The left end of a grill cart rolls on two wheels that spin on one fixed axle. Design that axle; we need 30,000 a year.

All positions are measured from the cart's mid-plane, alike to both sides.

- Legs: square tubes with 1 mm walls, outer faces at 268.5, inner faces at 223.5. Both walls have 10.4 holes.
- Spacer: 6 long, between leg and wheel.
- Wheel: 36 wide at the hub, plastic, with a bore of 10.3 at its tightest.

The wheels must turn freely however hard the buyer tightens things, and must not come off. Each may carry 400 N when the loaded grill stands, acting at the wheel's middle, 292.5 out. Nothing should stick out beyond 340. The axle gets wet and is fitted at home with a spanner.

Bending at the leg decides the strength. The load of 400 N acts 24.5 from the middle of the leg's outer wall, which gives 9,800 N·mm. A 10 mm bar has 98 mm³, so it sees 100 MPa, well inside S235. It also leaves 0.3 of play in the wheel.

Free spinning must not depend on the buyer, so the ends step down to M8 and form shoulders at 311.5. A washer and lock nut tighten against the shoulder. Leg, spacer and wheel end at 310.5, so with the axle centred each wheel has 1 mm of end play.

Behind each thread is a relief, 1.5 long and 6.2 in diameter. It lies within the thickness of a standard 1.6 washer, outside the length that the wheel bends. The threaded ends reach 324.5, enough for a full lock nut.

The axle is bright bar, turned and threaded one end after the other, then zinc plated. The ends are alike, so it cannot be fitted the wrong way round.

The model, in FreeCAD:

```python
"""Axle."""

import FreeCAD as App
import Part
from FreeCAD import Vector

SHEET = 1.0
RIVET_HEAD = 0.5
DEPTH = 540
LEG = 45
LEG_Y = DEPTH / 2 - SHEET - RIVET_HEAD - LEG / 2
WHEEL_W = 36
AXLE_D = 10
AXLE_THREAD = 8
AXLE_END = 13
AXLE_RELIEF = (6.2, 1.5)
SPACER_L = 6
END_PLAY = 1
WHEEL_Y = LEG_Y + LEG / 2 + SPACER_L + WHEEL_W / 2
AXLE_SHOULDER = WHEEL_Y + WHEEL_W / 2 + END_PLAY


def turned(*outline):
    """A round piece from its (radius, z) outline."""
    points = [Vector(radius, 0, z) for radius, z in outline]
    profile = Part.Face(Part.makePolygon(points + points[:1]))
    return profile.revolve(Vector(0, 0, 0), Vector(0, 0, 1), 360)


# M8 ends behind thread reliefs; the nuts tighten against its shoulders
r, s, tip, (neck, relief) = AXLE_THREAD / 2, AXLE_SHOULDER, AXLE_SHOULDER + AXLE_END, AXLE_RELIEF
end = [(AXLE_D / 2, s - 0.3), (AXLE_D / 2 - 0.3, s), (neck / 2, s), (neck / 2, s + relief),
       (r, s + relief), (r, tip - 1), (r - 1, tip), (0, tip)]

result = turned(*end, *[(radius, -z) for radius, z in reversed(end)])
Part.show(result)
```
